A two-armed robot squeezes cartons between its flat metal palms. Bare metal slips on cardboard, so each palm needs a gripping face.

From the wrist pivot, along the palm:
- The palm reaches 232 mm ahead. It is about 99 wide at 100, 88 at 170, and narrows to a blunt point.
- Six screws around the pivot must stay reachable. Their holes end 19 mm from it.
- An open groove 5 mm wide runs from the pivot to 59 mm and holds a cable that should not fall out.
- Four more screw heads are sunk in the palm between 72 and 128. They may be covered.

The squeeze is 150 N. A carton of 14 kg puts 69 N of drag on each palm. The palm has to enter narrow gaps between cartons. Quantity: 100 a year.

Grip without thickness is the point here. The carton needs a friction of 69 / 150 = 0.46, which I expect from rubber on dry board; it has to be tested. I take NBR sheet 2 mm thick, so the palm hardly grows where it enters a gap.

The outline follows the palm 2 mm inside its edge, so a knock on that edge lands on metal. The rubber still stands 2 mm proud, and a carton that slides in over the tip can catch it and peel it. A bead of flexible glue on the 2 mm ledge, sloped from the pad's face down to the palm's edge, has to take that step away at the tip and along the sides. The pad starts 28 mm ahead of the pivot, which leaves the six wrist screws free, and from there it covers the groove and keeps the cable in.

A simple knife die cuts it from sheet, and glue holds it over its whole back. The four sunk screws lie under it. That gives an unbroken face, but the pad must be peeled off and replaced to reach them.

CAD program (CadQuery, mm):

```python
"""Palm pad. The wrist pivot's axis is the y axis; the palm reaches ahead along -z, and the pad is glued to its face at y = 38."""

import cadquery as cq

PALM_Y = 30
PALM_T = 8
PAD_T = 2
HAND_HALF = 50
HAND_TIP = -232
FAR = 500


def both_sides(half):
    """The outline of which half lies at positive u."""
    return [*half, *((-u, *rest) for u, *rest in reversed(half))]


def inset_arcs(corners, by):
    """The corner arcs (start, middle, end) of a clockwise outline of (u, v, radius), drawn in by so much all round."""
    arcs = []
    for before, corner, after in zip([corners[-1], *corners], corners, [*corners[1:], corners[0]]):
        # outward normals of the sides that meet here
        n0, n1 = (cq.Vector(a[1] - b[1], b[0] - a[0]).normalized() for a, b in ((before, corner), (corner, after)))
        middle = (n0 + n1).normalized()
        radius = corner[2]
        center = cq.Vector(*corner[:2]) - middle * (radius / middle.dot(n0))
        arcs.append([(center + n * (radius - by)).toTuple()[:2] for n in (n0, middle, n1)])
    return arcs


PALM_IN = PALM_Y + PALM_T
PALM_OUTLINE = both_sides([(27, 34, 30), (HAND_HALF, -100, 80), (HAND_HALF - 5, -170, 40), (7, HAND_TIP, 6)])


def make_palm_pad():
    arcs = inset_arcs(PALM_OUTLINE, 2)
    start, middle, end = arcs[0]
    outline = cq.Workplane("XZ", origin=(0, PALM_IN, 0)).moveTo(*start).threePointArc(middle, end)
    for start, middle, end in arcs[1:]:
        outline = outline.lineTo(*start).threePointArc(middle, end)
    pad = outline.close().extrude(-PAD_T)

    # the pad ends short of the wrist
    wrist = cq.Workplane("XY", origin=(0, 0, -28)).box(2 * FAR, 2 * FAR, FAR, centered=(True, True, False))
    return pad.cut(wrist)


result = make_palm_pad()
```
